Between a print head's saddle and its screen clamp, this part passes on the screen's whole load: 40 N at an edge 629 mm in front plus a 2 kg screen, together 32 N m. The saddle is 6 mm sheet that ends square, with two side cheeks 78 mm apart over their outer faces that reach 33 mm down from its top, and the clamp's flat back has upright slots for two M8 bolts, 52 mm to each side of the middle and 34 mm below the saddle's top, which let it be set 7 mm up or down. Their nuts must be in reach from behind with a screen fitted, and 24 mm thumb-screw heads are centred 95 mm to each side; 1800 are needed a year, for indoor use.

The bolts lie outside the saddle's cheeks, so something flat has to reach past them. A plain 6 mm S235 plate, 132 x 64 mm, laser cut and welded across the saddle's end, does that.

It runs from 6 mm above the saddle's top, which leaves a ledge for the weld, to 58 mm below it. At mid height the clamp leans on the lower edge, 24 mm under the bolts, so each bolt pulls 32 / 0.024 / 2 = 670 N. The bolts stand 13 mm outside the cheeks, which back only 33 mm of the plate's height, so it bends there by 670 x 13 / 198 = 44 MPa. The cheeks end 1 mm above the bolts, and below them the plate carries the whole 32 N m alone: across the 114 mm that the two bolt holes leave, 32 000 / 684 = 47 MPa. Both are far below the 235 MPa at which S235 yields.

Those 13 mm also leave 5 mm between a 16 mm washer and the cheek, so a spanner gets at the nuts from behind. The plate ends 17 mm short of the thumb-screw heads. Its bolt holes are round, 9 mm, because the clamp's slots give the height setting.

The part in CadQuery (millimetres):

```python
"""Mount plate. Welded across the saddle's end. The clamp's nuts lie behind it, in reach with a screen fitted.

The origin is on the print head's axle, 31 mm below the saddle's top and 315 mm behind the plate's front face; x points to the screen, z up.
"""

import cadquery as cq

HEAVY = 6
PLATE = 10
CLEAR = {8: 9, 10: 11, 12: 13.5}  # clearance holes
HUB_SHORT = 37
TIER_GAP = 6
LOWER_Z = 932
UPPER_Z = LOWER_Z + 2 * HUB_SHORT + TIER_GAP + PLATE
ARM = 50
ARM_TOP = LOWER_Z + ARM
PLATEN_T = 18
PILLOW_H = 19
PIVOT_Z = UPPER_Z + PILLOW_H
MOUNT_W, MOUNT_H, MOUNT_LOW = 132, 64, -27  # the plate behind the clamp
CLAMP_X = 315
CLAMP_H = 80
OFF_CONTACT = 4  # a lowered screen over the platen
CLAMP_LOW = ARM_TOP + PLATEN_T + OFF_CONTACT - HEAVY - PIVOT_Z
CLAMP_BOLT_Y = 52
CLAMP_BOLT_Z = CLAMP_LOW + CLAMP_H / 2
SIDES = (-1, 1)

result = (
    cq.Workplane("YZ", origin=(CLAMP_X, 0, MOUNT_LOW + MOUNT_H / 2))
    .rect(MOUNT_W, MOUNT_H)
    .extrude(-HEAVY)
    .edges("|X")
    .fillet(10)
    .faces(">X")
    .workplane(origin=(CLAMP_X, 0, 0))
    .pushPoints([(s * CLAMP_BOLT_Y, CLAMP_BOLT_Z) for s in SIDES])
    .hole(CLEAR[8])
)
```
